- Upper half of a sweeping head that floats 3 mm down and 7 mm up. Datum: middle of the roll's axis; x right, y forward, z up, mm.
- Brush roll: 50 diameter, x ±75.
- Litter leaves upward at (0,0), through a 44 × 26 deck opening at z 97.5 to 101.5, into a duct 45.6 × 27.6 inside. Felt 2 thick seals the sliding joint.
- Vertical 8 mm guide rod at (0,−39), with two bushes 12 × 12. Stops meet the head at z 10.5 and 58.5.
- Right: two 19 × 6 bearings, x 78 to 90, then the motor's plate, with 3.5 tapping screws at y,z (±22,5), (0,21).
- Left: one 19 × 6 bearing, x −86 to −92, 0.7 float. The roll must slide off leftward.
- Below z 0: a removable guard, M3 inserts at (±50,−38), (0,38). Its two rollers carry the head, and it leaves 25 diameter free round the right bearings' boss.
- Floor plate's edge at y −30, z 1.5 to 5.5, keeps the head square. The plate is notched round the two rear inserts, x ±42.5 to ±57.5, back to y −45.
- 1,000 a year.

This shape joins a channel, a chimney, a guide and bearing seats. At 1,000 a year one ABS moulding is the sensible way to hold them in line. It parts at the roll's axis; the core rises into the chimney, and one slide forms the drive end.

The channel's radius is 27 mm, 2 mm clear of the tufts, with 2.5 mm walls. The chimney measures 41 × 23 mm at its top, which leaves just over 2 mm to the duct for the felt.

The guide tower fills the 48 mm between the stops. Its bushes sit at the two ends, 36 mm apart at their middles, to resist tilting. The bore is reamed after moulding, and two webs tie the tower to the chimney.

The left bearing's seat is open at its end, so the roll slides off. Two ribs at x ±68 run 0.4 mm from the floor plate's edge and stop the head from turning on its single rod at working height.

The part in build123d (millimetres):

```python
"""Brush housing. The program's origin lies on the floor, 68 behind and 23.5 below the middle of the roll's axis; its axes point the same way as the brief's."""

import functools
import math
from build123d import *

DRAFT = 1
LEAST_DRAFT = 0.6
PLATE_T = 4
FLOOR_Z = 25
DECK_Z = 121
FLOOR_TOP = FLOOR_Z + PLATE_T
WHEEL_D = 120
WHEEL_DROP = 10
AXLE_Z = WHEEL_D / 2
CARRIER_H = 38
BUSH_D = 12
BUFFER_T = AXLE_Z - CARRIER_H / 2 - WHEEL_DROP - FLOOR_TOP
ROLL_D = 50
ROLL_Y = 68
BRISTLE_BITE = 1.5
ROLL_Z = ROLL_D / 2 - BRISTLE_BITE
CHANNEL_R, CHANNEL_WALL, CHANNEL_LEFT, CHANNEL_RIGHT = 27, 2.5, -82, 76
CHANNEL_OUT = CHANNEL_R + CHANNEL_WALL
HEAD_ROD, HEAD_DROP, HEAD_RISE, TOWER_D, YAW_RIB_X, BUMP_STOP_L = (0, 29), 3, 7, 17.6, 68, 32
TOWER_Z, TOWER_TOP = FLOOR_TOP + BUFFER_T + HEAD_DROP, DECK_Z - BUMP_STOP_L - HEAD_RISE
ROLL_BEARING_D = 19
ROLL_BEARING_W = 6
DRIVE_BEARING_X, IDLE_BEARING_X, IDLE_FLOAT = 78, 86, 0.7
EARS, INSERT_D = [(-50, ROLL_Y - 38), (50, ROLL_Y - 38), (0, ROLL_Y + 38)], 4
BRUSH_MOTOR_X = DRIVE_BEARING_X + 2 * ROLL_BEARING_W
DRIVE_SCREWS = [(-22, 5), (22, 5), (0, 21)]  # ahead of the roll's axis, and above it
CHIMNEY_W, CHIMNEY_L, CHIMNEY_R, CHIMNEY_TOP = 41, 23, 3, 140
SIDES = (-1, 1)
FAR = 400


def turned(points, plane=Plane.XY, arc=360):
    """A body of revolution about the plane's normal, from (radius, height) points; a third number rounds that corner."""
    with BuildPart() as body:
        with BuildSketch(Plane(plane.origin, x_dir=plane.x_dir, z_dir=-plane.y_dir)) as section:
            with BuildLine():
                Polyline(*[point[:2] for point in points], close=True)
            make_face()
            for r, z, blend in (point for point in points if len(point) == 3):
                fillet(section.vertices().sort_by_distance((r, z))[0], blend)
        revolve(axis=Axis(plane.origin, plane.z_dir), revolution_arc=arc)
    return body.part


def tube(outer_d, inner_d, z0, z1, plane=Plane.XY):
    return turned([(inner_d / 2, z0), (outer_d / 2, z0), (outer_d / 2, z1), (inner_d / 2, z1)], plane)


def block(x0, x1, y0, y1, z0, z1):
    return Solid.make_box(abs(x1 - x0), abs(y1 - y0), abs(z1 - z0), Plane((min(x0, x1), min(y0, y1), min(z0, z1))))


def pad(plane, at, w, h, corner, depth, draft=0):
    """A rounded rectangle on the plane, drawn out over depth; it narrows by the draft."""
    with BuildPart() as body:
        with BuildSketch(plane):
            with Locations(at):
                if w == h == 2 * corner:
                    Circle(corner)
                elif 2 * corner == h:
                    SlotOverall(w, h)
                elif 2 * corner == w:
                    SlotOverall(h, w, rotation=90)
                elif corner:
                    RectangleRounded(w, h, corner)
                else:
                    Rectangle(w, h)
        extrude(amount=depth, taper=draft)
    return body.part


def pin(plane, at, d, depth, draft=0):
    return pad(plane, at, d, d, d / 2, depth, draft)


CHAMFER = 0.5
ROLL_PLANE = Plane((0, ROLL_Y, ROLL_Z), x_dir=(0, 1, 0), z_dir=(1, 0, 0))
EYE_R, THROAT_R = ROLL_BEARING_D / 2 + CHANNEL_WALL, 7
IDLE_SEAT = (IDLE_FLOAT - IDLE_BEARING_X, -IDLE_BEARING_X - ROLL_BEARING_W - IDLE_FLOAT)


def drafted(x0, x1, way, draft=DRAFT):
    """The room between two faces across the roll, which lean in away from its axis: upward or, with way -1, downward."""
    return pad(Plane.XY.offset(ROLL_Z), ((x0 + x1) / 2, ROLL_Y), x1 - x0, 120, 0, way * 40, draft)


def half_round(r, x0, x1, way):
    """Half of a cylinder about the roll's axis, with drafted ends."""
    return tube(2 * r, 0, x0 - 1, x1 + 1, ROLL_PLANE) & drafted(x0, x1, way)


def chimney(inset, top=CHIMNEY_TOP):
    return pad(Plane.XY.offset(top), (0, ROLL_Y), CHIMNEY_W - 2 * inset, CHIMNEY_L - 2 * inset, CHIMNEY_R - inset, ROLL_Z + 10 - top, -0.8)


def idle_seat(end_x):
    return [tube(2 * THROAT_R, 0, -FAR, 0, ROLL_PLANE), tube(ROLL_BEARING_D + 0.1, 0, end_x, IDLE_SEAT[0], ROLL_PLANE)]


def drive_seat():
    r, lip = ROLL_BEARING_D / 2, DRIVE_BEARING_X - 0.1
    return turned([(0, CHANNEL_RIGHT - 1), (THROAT_R, CHANNEL_RIGHT - 1), (THROAT_R, lip), (r, lip), (r, BRUSH_MOTOR_X - CHAMFER), (r + CHAMFER, BRUSH_MOTOR_X), (0, BRUSH_MOTOR_X)], ROLL_PLANE)


@functools.cache
def make_brush_housing(reamed=True):
    """Upper half of the brush head, which floats on one rod and rests on the guard's rollers. The idle bearing's seat is open at its end, so that the roll slides off its drive."""
    parting, face, rear = Plane.XY.offset(ROLL_Z), ROLL_PLANE.offset(BRUSH_MOTOR_X), ROLL_Y - CHANNEL_OUT
    with BuildPart() as housing:
        add([half_round(CHANNEL_OUT, CHANNEL_LEFT - CHANNEL_WALL, CHANNEL_RIGHT + CHANNEL_WALL, 1), half_round(EYE_R, IDLE_SEAT[1] - 2, CHANNEL_LEFT, 1), chimney(0)])
        # Boss for the two drive bearings, and three for the motor's plate
        add(pin(face, (0, 0), 2 * EYE_R, CHANNEL_RIGHT - BRUSH_MOTOR_X, -DRAFT) & (drafted(0, FAR, 1) + drafted(CHANNEL_RIGHT, FAR, -1)))
        for at in DRIVE_SCREWS:
            add(pin(face, at, 7, CHANNEL_RIGHT + 1 - BRUSH_MOTOR_X, -DRAFT))
            add(pin(face, at, 2.9, -11, LEAST_DRAFT), mode=Mode.SUBTRACT)
        # Tower for the guide bushes, tied to the chimney by two webs, and two ribs that run on the floor plate's edge
        add(pin(Plane.XY.offset(TOWER_Z), HEAD_ROD, TOWER_D, TOWER_TOP - TOWER_Z, LEAST_DRAFT))
        for side in SIDES:
            add(pad(parting, (side * 6, HEAD_ROD[1] + 16), 2.6, 28, 0, TOWER_TOP - ROLL_Z - 2, LEAST_DRAFT) - block(-FAR, FAR, 0, rear - 0.1, 0, TOWER_Z))
            add(pad(parting, (side * YAW_RIB_X, rear + 4), 2.2, 8.2, 0, 12, LEAST_DRAFT))
        if reamed:
            add(pin(Plane.XY.offset(TOWER_Z), HEAD_ROD, BUSH_D, TOWER_TOP - TOWER_Z), mode=Mode.SUBTRACT)
        else:
            add(pin(Plane.XY.offset(TOWER_TOP), HEAD_ROD, BUSH_D - 0.8, TOWER_Z - TOWER_TOP, LEAST_DRAFT), mode=Mode.SUBTRACT)
        # Bosses for the inserts of the guard's thumb screws
        for x, y in EARS:
            add([pin(parting, (x, y), 9, 8, DRAFT), pad(parting, (x, y - math.copysign(8, y - ROLL_Y)), 2.4, 12, 0, 7, DRAFT)])
            add(pin(parting, (x, y), INSERT_D, 8), mode=Mode.SUBTRACT)
        add([half_round(CHANNEL_R, CHANNEL_LEFT, CHANNEL_RIGHT, 1), chimney(2.2), drive_seat(), *idle_seat(-FAR)], mode=Mode.SUBTRACT)
    return housing.part


result = make_brush_housing()
```
